- A stiffener on top of a delivery robot's chassis plate, over each rear castor; 600 a year.
- Datum: the castor's swivel axis at the plate's top face; x rearward.
- The plate is 3 mm steel. Under it a 60 mm round pad spreads the castor's load.
- The castor's M12 stem rises 22 mm above the plate and takes a 24 mm washer and an 18 mm nut on top of this part.
- An M6 clinch nut, 11 mm across and 4 high, stands on the plate at x = -114, on the same line. It holds the wheel box, the next stiff point forward.
- Worst load: 1 kN up at the wheel, whose contact trails the swivel by 31 mm, so 31 N m.
- Neighbours leave 133 mm ahead, 70 behind, 22 inward and 20 outward.
- Indoors, with damp floors below.

Bare 3 mm plate would flex under 31 N m at the stem, so the moment has to travel forward to the wheel box. An upright channel of 1.9 steel does that: 34 wide, 24 high and 186 long, from beyond the M6 nut to 56 behind the stem.

At the stem's hole its section modulus is about 475 mm³. Even with no help from the plate, the trailing moment alone gives 31,000 / 475 = 65 MPa.

The width follows from the washer: between the bends 26 mm of flat floor remains, and the washer is 24. The open side faces up so that a socket reaches the nut. One 13.5 hole passes the M12 stem; the same size clears the 11 mm clinch nut, so the channel lies flat. The upper corners are rounded by 8, since hands and cables pass here. Laser, two folds, then welded to the plate and coated with it.

CAD program (build123d, mm):

```python
"""Castor rib. x counts from the drive axle, so the castor's swivel axis is at x = 228; z = 0 is the plate's top face."""

import math
from build123d import *

T_BOX = 1.9
CASTOR_X = 228
CASTOR_HOLE = 12.5
RIB_X = (98, 284)
RIB_W = 34
RIB_H = 24
BOX_SCREW_X = 114
CUT = Mode.SUBTRACT


def outline(*corners):
    """A face through corners (x, y), or (x, y, radius) where they are rounded."""
    points, ends, edges = [Vector(c[0], c[1]) for c in corners], [], []
    for k, corner in enumerate(corners):
        p, r = points[k], corner[2] if len(corner) > 2 else 0
        if not r:
            ends.append((p, p))
            continue
        a, b = (points[k - 1] - p).normalized(), (points[(k + 1) % len(points)] - p).normalized()
        half = math.radians(a.get_angle(b)) / 2
        ends.append((p + a * r / math.tan(half), p + b * r / math.tan(half)))
        edges.append(Edge.make_three_point_arc(ends[-1][0], p + (a + b).normalized() * (r / math.sin(half) - r), ends[-1][1]))
    edges += [Edge.make_line(ends[k - 1][1], ends[k][0]) for k in range(len(ends)) if (ends[k - 1][1] - ends[k][0]).length > 1e-6]
    face = Face(Wire.combine(edges)[0])
    return face if face.normal_at().Z > 0 else -face


def folded(t, *points, r=None):
    """The section of sheet t that lies to the left of the line through points, bent with the inside radius r (t if left out)."""
    r, points, near, far = r or t, [Vector(p) for p in points], [], []
    for k, p in enumerate(points):
        ways = [(b - a).normalized() for a, b in zip(points[max(k - 1, 0):k + 1], points[max(k - 1, 0) + 1:k + 2])]
        a, b = (Vector(-w.Y, w.X) for w in (ways[0], ways[-1]))
        q, turn = p + (a + b) * t / (1 + a.dot(b)), a.cross(b).Z
        radii = (0, 0) if len(ways) == 1 else (r + t, r) if turn > 0 else (r, r + t)
        near.append((p.X, p.Y, radii[0]))
        far.append((q.X, q.Y, radii[1]))
    return outline(*near, *far[::-1])


def rounds(points, d, z0, z1, plane=Plane.XY, mode=Mode.ADD):
    """Cylinders at points of a plane, from z0 to z1 along its normal."""
    with Locations(*[plane.location * Pos(*p, (z0 + z1) / 2) for p in points]):
        Cylinder(d / 2, abs(z1 - z0), mode=mode)


def holes(points, d, plane=Plane.XY, reach=4):
    """Holes through the sheet that lies at a plane."""
    rounds(points, d, -reach, reach, plane, CUT)


half = RIB_W / 2
with BuildPart() as rib:
    extrude(Plane.YZ.offset(RIB_X[0]) * folded(T_BOX, (-half, RIB_H), (-half, 0), (half, 0), (half, RIB_H)), RIB_X[1] - RIB_X[0])
    fillet(rib.edges().filter_by(Axis.Y).group_by(Axis.Z)[-1], 8)
    holes([(CASTOR_X, 0), (BOX_SCREW_X, 0)], CASTOR_HOLE + 1)

result = rib.part
```
